A pocket quadcopter, 113 by 57 mm in plan, needs a lid that also holds its four folding arms open or folded. With heights from the ground and the nose toward −y, the hinge posts end at z 13.9, 3.68 mm wide, at x ±21.7, y ±42.2, and a 1.7 mm screw comes 4 mm further up through each; the arm roots reach z 14.9, have 0.12 to 0.18 mm play on their posts, and carry a cam lobe on the back, radius 3.65 mm, 76° wide, z 9.8 to 12.5, which faces the middle line while the arm stands open, 7° toward nose or tail from square to the flank, and turns 95° (front) or 107° (rear) toward the nearer end as the arm folds inward. Folded propeller hubs pass under the flanks at up to z 22.4, light panels end at z 23.2 round nose and tail, as does a camera block in the nose (y −54.5 to −51.5, 11.5 mm wide, 14 mm across its rear flanges), a T-shaped light 73 mm long and a 5.8 mm button at y 48.5 show through the top, and 200,000 lids are wanted a year.

Holding the arms calls for springs. Moulding them on the cover saves four pieces, and ABS is springy enough.

- Each finger hangs down to z 11, with its nose 3.1 mm from the hinge axis. The 3.65 mm lobe lifts it 0.55 mm. At either end of the swing a ramp stays sprung by 0.25 mm, more than the play of 0.18 mm at most, so the arm stays on its stop. A 0.7 mm fillet eases the finger's root.
- Beside each finger a boss meets the post and takes the screw. Three ribs on it stop 0.12 mm above the arm's root and keep the arm down.
- The skirt ends at z 22.2, but rises to 23.3 along the flanks. The hubs pass 0.9 mm below it, and an inside bevel keeps them from hooking.
- The crown is 0.9 mm thick. Pegs of 1.4 mm hold light and button by heat-staked heads. They are drawn staked; the mould must make them straight, reaching 0.6 × (2.8 / 1.4)² = 2.4 mm past the pieces that they hold, or light and button cannot go on. Teeth behind the light panels trap their top edges.
- Scoops with honeycomb panels shape the top.

The part in build123d (millimetres):

```python
"""Top cover."""

from functools import cache
from math import cos, hypot, radians, sin, tan
from build123d import *

ON = (Align.CENTER, Align.CENTER, Align.MIN)
UNDER = (Align.CENTER, Align.CENTER, Align.MAX)
SIDES = (-1, 1)
WALL = 1
DRAFT = 0.6
BODY_L, BODY_W, BODY_H = 113, 57, 30
V_ANGLE, NOSE_R, CORNER_R = 26.5, 24, 9
V_APEX = BODY_L / 2 + NOSE_R * (1 / cos(radians(V_ANGLE)) - 1)
SKIRT_Z, EAVES_Z, EAVES_R, COVER_T = 22.2, 24.5, 1.2, 0.9
RELIEF_Y, RELIEF_Z, RELIEF_LAND, RELIEF_RAMP = 34, 23.3, 0.55, 35  # over the pockets the skirt is higher, and bevelled inside, for the propellers' hubs
NOSE_FULLNESS, TAIL_FULLNESS = 3, 4  # how late the crown falls toward each end
SCOOP_Z, SCOOP_SLOPE = 25.8, 38
SCOOP_PLAN = [(14.3, -19), (34, -40), (34, 33.4), (14.3, 23.6)]  # its walls at SCOOP_Z
SCOOP_IN_X, SCOOP_OUT_X = 14, 27.2
SCOOP_FLOOR = [(-34, 28.1, 24.5), (32, 25.7, 24.95)]  # y, and the floor's heights at those two places
PANEL_PLAN = [(14.3, -18.8), (15.8, -20.6), (18.6, -18), (18.6, 16.6), (14.3, 21.6)]
PANEL_SINK, CELL_SINK, CELL_PITCH, CELL_FLATS = 0.2, 0.3, 1.5, 1.15
CELL_COLUMNS = [(15.15, -18, 26), (16.45, -18.75, 25), (17.75, -16.5, 22)]  # x, first y, count
STRIP_TIP_Y = -32.2
STRIP_TIP_R = 0.85
STRIP_FORK, STRIP_NOTCH_Y = (2.4, 29.5), 36
STRIP_WING_FRONT = [(3.2, 32), (8.8, 35.2), (15.5, 38.6)]
STRIP_WING_REAR = [(15.5, 41), (8.8, 40)]
PEG_X, PEG_YS, PEG_D, PEG_HEAD_D, PEG_HEAD_H = 4.2, (-20, 24), 1.4, 2.8, 0.6
LUG_Z = 27.3
BUTTON_Y = 48.5
BUTTON_D = 5.8
COLLAR_Z = 24.6
BUTTON_GAP = 0.2
BUTTON_FLANGE_Z = 23.3
LEAF_L = 9
LEAF_LUG_D = 3.6
DIFFUSER_TOP = 23.2
BLOCK_W = 11.5
BLOCK_Y = -54.5
BLOCK_FLANGE_X = 7
BLOCK_BACK_Y = -51.5
HINGE_X, HINGE_Y, ARM_Z, SWEEP = 21.7, 42.2, 9.8, 7
FRONT_FOLD, REAR_FOLD = 95, 107  # the rear arm folds first and deeper, and the front arm closes outside it, level with the flank
KNUCKLE_R = 3.65
KNUCKLE_TOP = 5.1
POST_D = 3.86
POST_TAPER = 0.18
END_PLAY = 0.12
POST_TOP = ARM_Z + KNUCKLE_TOP - 1
CAM_HALF = 38
FINGER_TIP_R, FINGER_BACK_R, FINGER_PRELOAD, FINGER_Z, FINGER_DRAFT, FINGER_ROOT_R = 3.1, 5.3, 0.25, 11, 0.8, 0.7
FINGER_SIDES = ((25, 1.35, 0.6), (38, 2.1, 3))  # its ramp, and its half widths behind the ramp and at the back: toward the diffuser, and away from it
LONG_PILOT = 1.35
CORNERS = {"front left": (-1, -1, FRONT_FOLD, -62), "front right": (1, -1, FRONT_FOLD, -113), "rear left": (-1, 1, REAR_FOLD, -127), "rear right": (1, 1, REAR_FOLD, -55)}


def polar(r, angle):
    return r * cos(radians(angle)), r * sin(radians(angle))


def heading(sx, sy, angle):
    """A direction at the front right corner, mirrored to the corner on the sides sx, sy."""
    return (-sy * angle if sx > 0 else 180 + sy * angle) % 360


def corner_place(sx, sy, angle):
    """At a hinge, with x in that direction."""
    return Location((sx * HINGE_X, sy * HINGE_Y), heading(sx, sy, angle))


def both_sides(points):
    return points + [(-x, y) for x, y in reversed(points)]


def plan(inset):
    """The body's outline, so much inside the cover's."""
    half, apex = BODY_W / 2 - inset, V_APEX - inset / cos(radians(V_ANGLE))
    corner = apex - half * tan(radians(V_ANGLE))
    with BuildSketch() as outline:
        Polygon((0, -apex), (half, -corner), (half, corner), (0, apex), (-half, corner), (-half, -corner), align=None)
        fillet([v for v in outline.vertices() if abs(v.X) > 1], CORNER_R - inset)
        fillet([v for v in outline.vertices() if abs(v.X) < 1], NOSE_R - inset)
    return outline.sketch


def v_y(x, inset):
    """How far from the middle the V's straight flank lies at x."""
    return V_APEX - abs(x) * tan(radians(V_ANGLE)) - inset / cos(radians(V_ANGLE))


def crown_z(x, y):
    """Height of the cover's top: a parabola across, falling to the eaves at nose and tail."""
    end = V_APEX - hypot(x * tan(radians(V_ANGLE)), V_APEX - BODY_L / 2)
    along = 1 - (abs(y) / end) ** (NOSE_FULLNESS if y < 0 else TAIL_FULLNESS)
    return EAVES_Z + (BODY_H - EAVES_Z) * (1 - (2 * x / BODY_W) ** 2) * along


@cache
def crown(drop, reach=1):
    """All that lies under the cover's top, lowered by drop."""
    xs = [(BODY_W / 2 + reach) * i / 6 for i in range(-6, 7)]
    ys = [(BODY_L / 2 + reach) * j / 8 for j in range(-8, 9)]
    top = Face.make_surface_from_array_of_points([[(x, y, crown_z(x, y) - drop) for x in xs] for y in ys], tol=0.01)
    return Solid.extrude(top, (0, 0, -40))


def over_scoop_floor(drop):
    """All that lies over the right scoop's floor, which twists from deep at the rear to a shallow crease at the front."""
    with BuildPart() as over:
        for y, z, out_z in SCOOP_FLOOR:
            slope = (out_z - z) / (SCOOP_OUT_X - SCOOP_IN_X)
            with BuildSketch(Plane.XZ.offset(-y)):
                Polygon(*[(x, z - drop + slope * (x - SCOOP_IN_X)) for x in (8, 30)], (30, 34), (8, 34), align=None)
        loft(ruled=True)
    return over.part


def scoop(grow):
    """The right scoop, grown all round."""
    rise = BODY_H + 1 - SCOOP_Z
    with BuildPart() as hollow:
        with BuildSketch(Plane.XY.offset(SCOOP_Z + rise)) as rim:
            Polygon(*SCOOP_PLAN, align=None)
            fillet(rim.vertices(), 2.2)
            offset(amount=rise * tan(radians(SCOOP_SLOPE)) + grow / cos(radians(SCOOP_SLOPE)))
        extrude(amount=-rise - 2.6, taper=SCOOP_SLOPE)
        add(over_scoop_floor(grow), mode=Mode.INTERSECT)
    return hollow.part


def panel(drop, grow=0):
    """The right honeycomb panel, down to drop under the scoop's floor."""
    with BuildPart() as sunk:
        with BuildSketch(Plane.XY.offset(SKIRT_Z)):
            Polygon(*PANEL_PLAN, align=None)
            if grow:
                offset(amount=grow)
        extrude(amount=BODY_H - SKIRT_Z)
        add(over_scoop_floor(drop), mode=Mode.INTERSECT)
    return sunk.part


def honeycomb():
    with BuildPart() as cells:
        with BuildSketch(Plane.XY.offset(SKIRT_Z)):
            with Locations(*[(x, y + k * CELL_PITCH) for x, y, count in CELL_COLUMNS for k in range(count)]):
                RegularPolygon(CELL_FLATS / 2, 6, major_radius=False)
        extrude(amount=BODY_H - SKIRT_Z)
        add(over_scoop_floor(PANEL_SINK + CELL_SINK), mode=Mode.INTERSECT)
        add(panel(PANEL_SINK))
    return cells.part


def pair(right):
    return [right, right.mirror(Plane.YZ)]


def cover_room(depth):
    """The room under the cover, so far below its outer face."""
    with BuildPart() as room:
        extrude(Pos(Z=SKIRT_Z - 1) * plan(depth * WALL / COVER_T), BODY_H - SKIRT_Z + 2, taper=1)
        add(crown(depth), mode=Mode.INTERSECT)
        add(pair(scoop(depth)), mode=Mode.SUBTRACT)
        add(pair(panel(depth + PANEL_SINK + CELL_SINK, depth / 2)), mode=Mode.SUBTRACT)
    return room.part


def strip_plan(grow):
    tip_y = STRIP_TIP_Y + STRIP_TIP_R
    with BuildSketch() as tee:
        with BuildLine():
            stem = Line((STRIP_TIP_R, tip_y), STRIP_FORK)
            TangentArc(STRIP_FORK, STRIP_WING_FRONT[0], tangent=stem % 1)
            ThreePointArc(*STRIP_WING_FRONT)
            Line(STRIP_WING_FRONT[-1], STRIP_WING_REAR[0])
            ThreePointArc(*STRIP_WING_REAR, (0, STRIP_NOTCH_Y))
            mirror(about=Plane.YZ)
            ThreePointArc((STRIP_TIP_R, tip_y), (0, STRIP_TIP_Y), (-STRIP_TIP_R, tip_y))
        make_face()
        if grow:
            offset(amount=grow)
    return tee.sketch


STRIP_PEGS = [(side * PEG_X, y) for y in PEG_YS for side in SIDES]
PEGS = [(x, y, LUG_Z) for x, y in STRIP_PEGS] + [(0, BUTTON_Y - LEAF_L, BUTTON_FLANGE_Z)]  # place, and the height of the staked head


def finger_angle(fold):
    """Half way along the path of the arm's lobe."""
    return 180 + fold / 2 - SWEEP


def finger_section(fold, hand):
    """The nose is so wide that, open or folded, a ramp is sprung against the lobe's corner and presses the arm on its stop."""
    (lobe_x, lobe_y), flanks = polar(KNUCKLE_R, fold / 2 - CAM_HALF), []
    for way, (ramp, front, back) in zip((hand, -hand), FINGER_SIDES):
        slope = tan(radians(ramp))
        nose = lobe_y - (lobe_x - FINGER_PRELOAD - FINGER_TIP_R) / slope
        flanks.append([(FINGER_TIP_R, way * nose), (FINGER_TIP_R + (front - nose) * slope, way * front), (FINGER_BACK_R, way * back)])
    return (flanks[1] + flanks[0][::-1])[::hand]


def finger(fold, hand):
    """A detent finger, hanging from the cover; its nose points at the hinge's axis."""
    with BuildPart() as spring:
        with BuildSketch(Plane.XY.offset(FINGER_Z)):
            Polygon(*finger_section(fold, hand), align=None)
        extrude(amount=BODY_H - FINGER_Z, taper=-FINGER_DRAFT)
        chamfer(spring.faces().sort_by(Axis.Z)[0].edges(), 0.3)
    return spring.part


def finger_roots(edges):
    """Those of the cover's edges along which the fingers meet its underside."""
    fingers = [corner_place(sx, sy, finger_angle(fold)) * finger(fold, -sx * sy) for sx, sy, fold, _ in CORNERS.values()]
    high = [edge for edge in edges if all(end.Z > DIFFUSER_TOP for end in edge.vertices())]
    return [edge for edge in high if any(spring.is_inside(edge.center(), 0.01) for spring in fingers)]


def cover_boss():
    """Goes into the arm's eye and onto the post; three ribs keep the arm down."""
    with BuildPart() as boss:
        with BuildSketch(Plane.XY.offset(POST_TOP)):
            Circle((POST_D - POST_TAPER) / 2)
        extrude(amount=BODY_H - POST_TOP, taper=-DRAFT)
        chamfer(boss.edges().sort_by(Axis.Z)[0], 0.3)
        with BuildSketch(Plane.XY.offset(ARM_Z + KNUCKLE_TOP + END_PLAY)):
            with PolarLocations(2, 3, 180):
                Rectangle(1.5, WALL)
        extrude(amount=BODY_H - POST_TOP, taper=-DRAFT)
        with Locations((0, 0, POST_TOP)):
            Cone(LONG_PILOT / 2 + 0.03, LONG_PILOT / 2 - 0.08, 10.3, align=ON, mode=Mode.SUBTRACT)
    return boss.part


def cover_fittings():
    """What hangs under the cover."""
    with BuildPart() as fittings:
        for sx, sy, fold, _ in CORNERS.values():
            with Locations(corner_place(sx, sy, finger_angle(fold))):
                add([cover_boss(), finger(fold, -sx * sy)])
        with BuildSketch(Plane.XY.offset(SKIRT_Z - 1)):  # teeth behind the diffusers and the camera block
            with Locations(*[(sx * 12, sy * v_y(12, 3.7)) for sx in SIDES for sy in SIDES]):
                Rectangle(WALL, 2)
            with Locations(*[(side * (BLOCK_FLANGE_X - WALL), BLOCK_BACK_Y + 1.1) for side in SIDES]):
                Rectangle(WALL, 2)
        extrude(amount=BODY_H - SKIRT_Z, taper=-DRAFT)
        with BuildSketch(Plane.XY.offset(DIFFUSER_TOP + 0.1)):  # ribs over them
            with Locations(*[(sx * 12, sy * v_y(12, 1.9)) for sx in SIDES for sy in SIDES]):
                Rectangle(WALL - 0.05, 2.6)
            with Locations(*[(side * (BLOCK_W / 2 - WALL / 2), BLOCK_Y + 1) for side in SIDES]):
                Rectangle(WALL, 2.6)
        extrude(amount=3)
        with Locations((0, BUTTON_Y, COLLAR_Z)):  # the button's collar
            Cylinder(BUTTON_D / 2 + BUTTON_GAP + WALL, 5, align=ON)
        with BuildSketch(Plane((0, BUTTON_Y - LEAF_L, BUTTON_FLANGE_Z + WALL))):  # seat for the end of its leaf
            with PolarLocations(0, 2, 0, 180):
                Rectangle(LEAF_LUG_D, WALL)
        extrude(amount=5, taper=-DRAFT)
        with Locations(*PEGS):  # pegs, heat-staked under the strip's lugs and the leaf
            Cylinder(PEG_D / 2, 5, align=ON)
            Cylinder(PEG_HEAD_D / 2, PEG_HEAD_H, align=UNDER)
        add(crown(COVER_T / 2), mode=Mode.INTERSECT)
    return fittings.part


def skirt_relief(grow=0):
    """What the right skirt gives up, so that the hubs pass under it."""
    edge, top, run = BODY_W / 2 - RELIEF_LAND, RELIEF_Z + grow, WALL - RELIEF_LAND + 0.3
    with BuildPart() as relief:
        with BuildSketch(Plane.XZ):
            Polygon((BODY_W, SKIRT_Z - 1), (BODY_W, top), (edge, top), (edge - run, top + run * tan(radians(RELIEF_RAMP))), (edge - run, SKIRT_Z - 1), align=None)
        extrude(amount=BODY_L / 2, both=True)
        with BuildSketch(Plane.YZ):
            Polygon(*both_sides([(RELIEF_Y + grow + 4, RELIEF_Z - 3), (RELIEF_Y + grow - 4, RELIEF_Z + 1)]), align=None)
        extrude(amount=BODY_W, mode=Mode.INTERSECT)
    return relief.part


@cache
def make_top_cover():
    with BuildPart() as cover:
        extrude(Pos(Z=SKIRT_Z) * plan(0), BODY_H - SKIRT_Z + 1, taper=2)
        add(crown(0), mode=Mode.INTERSECT)
        fillet(cover.faces().sort_by(Axis.Z)[-1].edges(), EAVES_R)
        fillet(cover.faces().sort_by(Axis.Z)[0].edges(), 0.35)
        add(pair(scoop(0)), mode=Mode.SUBTRACT)
        add(cover_room(COVER_T), mode=Mode.SUBTRACT)
        add(pair(skirt_relief()), mode=Mode.SUBTRACT)
        add(cover_fittings())
        fillet(finger_roots(cover.edges()), FINGER_ROOT_R)
        extrude(Pos(Z=COLLAR_Z) * strip_plan(0.1), BODY_H, mode=Mode.SUBTRACT)
        with Locations((0, BUTTON_Y, COLLAR_Z)):
            Cylinder(BUTTON_D / 2 + BUTTON_GAP, 6, align=ON, mode=Mode.SUBTRACT)
            Cone(BUTTON_D / 2 + BUTTON_GAP + 0.3, BUTTON_D / 2 + BUTTON_GAP - 0.1, 0.4, align=ON, mode=Mode.SUBTRACT)
        add(pair(honeycomb()), mode=Mode.SUBTRACT)
    return cover.part


result = make_top_cover()
```
